Two halves of a watertight drone hull close on this seal, and it must keep out 1 m of salt water. It lies in a groove in the upper half, 2.5 mm wide at the mouth, narrowing by 1 degree a side, and 4.3 deep. A tongue 1.9 mm wide closes the space to 1.55 mm. The groove's middle line is a closed X: concave waists 98 mm from the centre with a radius of 171.5, straight flanks, blends of radius 10.5, and arcs of radius 25.5 round four points 240 mm out on the diagonals. The screws that close the halves stand up to 69 mm apart and the plastic between them bows, so the seal must push gently. The upper half is turned over in assembly and the seal may not fall out. We need 3,000 a year.

A round cord pushes less than a square one at the same squeeze, and silicone stays soft in the cold. At 2 mm across it is closed to 1.55, a squeeze of 22.5%. Its section of 3.1 mm² lies in about 3.7 mm² of groove, so the rubber has room to spread and can't jam the halves open.

Cut cord would need a glued joint, which is the likeliest place to leak. I mould the whole X in one piece. The mould parts in the cord's middle plane, so the flash lies at the sides and not on the faces that seal.

The cord is narrower than the groove and would drop out. So 48 small pips cross it, each 1 mm thick and 2.8 long. The groove is about 2.4 wide where they sit, and they grip it lightly.

CAD program (CadQuery, mm):

```python
"""Seam gasket. Its middle plane is z = 0."""

import math
import cadquery as cq

ARM = 240  # centre to motor axis
SIDES = (0, 90, 180, 270)
WAIST, WAIST_R = 100.5, 169  # centre to the seam band, and the band's arc there
FLANK = 41  # angle at which that arc runs out into the arm's straight flank
BAND_R, NECK_R = 28, 8  # band round the pod, and its blend into the flank
GROOVE = (1.25, 3.75, 4.3)  # seam groove: outer and inner inset, depth
SEAM_CORD, SEAM_PIP, PIP_RUNS = 2, (1, 2.8), range(-150, 151, 30)  # round cord, with pips that hold it in the groove
ORIGIN, UP = cq.Vector(0, 0, 0), cq.Vector(0, 0, 1)


def seam_point(run, inset):
    """A point of the rear side's seam, run mm from the waist and inset from the band's edge, and the way inward there."""
    turn = max(min(run / WAIST_R, math.radians(FLANK)), -math.radians(FLANK))
    along = cq.Vector(math.cos(turn), math.sin(turn), 0)
    inward = cq.Vector(math.sin(turn), -math.cos(turn), 0)
    return cq.Vector(0, WAIST + WAIST_R, 0) + inward * (WAIST_R + inset) + along * (run - turn * WAIST_R), inward


def outline(inset):
    """The hull's plan: four waists with straight flanks, and four pods."""
    bend, inward = seam_point(WAIST_R * math.radians(FLANK), 0)
    along, pod = cq.Vector(-inward.y, inward.x, 0), cq.Vector(1, 1, 0).normalized() * ARM
    to_pod = pod - (bend - inward * NECK_R)
    neck = bend - inward * NECK_R + along * (to_pod.dot(along) - math.sqrt((BAND_R + NECK_R) ** 2 - to_pod.dot(inward) ** 2))
    toward = (pod - neck).normalized()
    a = bend + inward * inset
    b, mid, c = (neck + way * (NECK_R + inset) for way in (inward, (inward + toward).normalized(), toward))
    left = [cq.Vector(-p.x, p.y, 0) for p in (a, b, mid, c)]
    side = [
        cq.Edge.makeThreePointArc(left[3], left[2], left[1]),
        cq.Edge.makeLine(left[1], left[0]),
        cq.Edge.makeThreePointArc(left[0], cq.Vector(0, WAIST - inset, 0), a),
        cq.Edge.makeLine(a, b),
        cq.Edge.makeThreePointArc(b, mid, c),
        cq.Edge.makeThreePointArc(c, pod * (1 + (BAND_R - inset) / ARM), cq.Vector(c.y, c.x, 0)),
    ]
    return cq.Wire.assembleEdges([edge.rotate(ORIGIN, UP, -turn) for turn in SIDES for edge in side])


middle = sum(GROOVE[:2]) / 2
path, pips = outline(middle), [seam_point(run, middle) for run in PIP_RUNS]
corner = cq.Vector(1, 1, 0).normalized()
pips.append((corner * (ARM + BAND_R - middle), corner))

cord = (
    cq.Workplane(cq.Plane(path.positionAt(0), UP, path.tangentAt(0)))
    .circle(SEAM_CORD / 2)
    .sweep(path, transition="transformed")
)

studs = cq.Workplane()
for at, across in pips:
    pip = cq.Workplane(cq.Plane(at, UP, across)).cylinder(SEAM_PIP[1], SEAM_PIP[0] / 2)
    for turn in SIDES:
        studs = studs.add(pip.rotate(ORIGIN, UP, turn))

result = cord.union(studs)
```
